A conveyor's chain runs behind a 2 mm sheet steel shield. Fitters tighten the chain through a slot in that shield; the rest of the time the slot must be closed.

What the cover has to suit:
- The slot is upright, 30 mm wide and 120 mm long, with round ends.
- Two M6 threads are fixed in the shield, 28 mm to the left and right of the slot's centre.
- Bolt heads behind the slot stay at least 8 mm inside the shield.
- No finger may get past the edge, and it may not rattle loose.
- It is taken off a few times a year with a hand key.
- The air is damp and the floor below is wet.
- 40 a year.

Nothing stands out through the slot, so a flat plate is enough and no bend is needed. I cut it by laser from 2 mm S235, the same gauge as the shield, and powder coat it.

The plate is 76 x 136 mm. That laps the slot by 8 mm at top and bottom and by 23 mm at each side. The sides are wider because the screws sit there: 28 mm from the centre leaves 10 mm from each hole's centre to the edge.

Two 6.6 mm holes take M6 screws. They go in with medium thread locker, put on afresh each time, so they don't rattle loose and a hand key still undoes them. With one on each side at mid-height, the plate can't swing aside while both are in; if one fell out, it could turn about the other and open the slot. Corners of 8 mm radius keep it from catching a sleeve.

CAD program (build123d, mm):

```python
"""Idler cover. The slot's centre is at y = 360, z = 341, with z up; the face against the shield is x = 0."""

import math
from build123d import *

X, Y, Z = Vector(1, 0, 0), Vector(0, 1, 0), Vector(0, 0, 1)
SIDES = (-1, 1)
CLEAR = {3: 3.2, 4: 4.5, 5: 5.5, 6: 6.6, 8: 9, 10: 11, 12: 13.5}
SKIN = 2
SHEET = 3
SILL = 770
WINDOW_Z = (460, 635)
RAIL_X = 85  # lane face of the inner rails
CHAIN = 15.875
CHAIN_H = 14.7
SPROCKET_IN = 18
SLIDE_PITCH = 30
TAKE_UP = 30
STOP_DROP = 68
RAIL_DROP = 110
STRIP = (1000, 30, 20)
GUARD_TOP = 832


class Deck:
    """One level: its sill, rollers and chain drive."""

    def __init__(self, sill, top, d, count, links, teeth, length, rail_top, drive, idler, gearbox, chain_outside):
        self.sill, self.d, self.teeth, self.length, self.rail_top, self.drive, self.gearbox = sill, d, teeth, length, rail_top, drive, gearbox
        self.z, self.idler = top - d / 2, idler
        self.ys = [(k - (count - 1) / 2) * links * CHAIN for k in range(count)]
        self.outer = RAIL_X + length
        self.chain_x = self.outer - SPROCKET_IN if chain_outside else RAIL_X + SPROCKET_IN
        self.stop_z, self.bottom = sill - STOP_DROP, sill - RAIL_DROP
        self.strip_z = round(self.z + CHAIN / 2 / math.sin(math.pi / teeth) + CHAIN_H / 2 + 1 + STRIP[2] / 2)


UPPER = Deck(SILL, 780, 80, 9, 8, 15, 1000, GUARD_TOP - SHEET, (405, 310), (392, 564), (110, 95, 45, 90, 200, 38, 47.5), True)
LOWER = Deck(WINDOW_Z[0], 470, 50, 8, 9, 13, 950, 615, (460, 298), (360, 296), (80, 90, 30, 63, 140, 28, 55), False)
IDLER_COVER = (76, 136)
IDLER_COVER_HOLES = 28


def on(point, way=Z, across=None):
    """A place whose z axis points along way."""
    return Location(Plane(origin=tuple(point), x_dir=across, z_dir=way))


def holes(d, points):
    """Round holes in the open sketch."""
    with Locations(*[tuple(p) for p in points]):
        Circle(d / 2, mode=Mode.SUBTRACT)


LOW_SLOT = (LOWER.idler[0], LOWER.idler[1] + SLIDE_PITCH + TAKE_UP / 2)  # the slot's centre (y, z)
IDLER_COVER_SCREWS = [(LOW_SLOT[0] + s * IDLER_COVER_HOLES, LOW_SLOT[1]) for s in SIDES]


def idler(deck, x, hole=0, way=X):
    """A place on the idler's axis, or so many of its slide's holes beside it."""
    along = Y if deck is UPPER else Z
    return on(Vector(x, *deck.idler) + along * hole * SLIDE_PITCH, way, along)


with BuildPart() as cover:
    with BuildSketch(Plane.YZ):
        with Locations(LOW_SLOT):
            RectangleRounded(*IDLER_COVER, 8)
        holes(CLEAR[6], IDLER_COVER_SCREWS)
    extrude(amount=SKIN)

result = cover.part
```
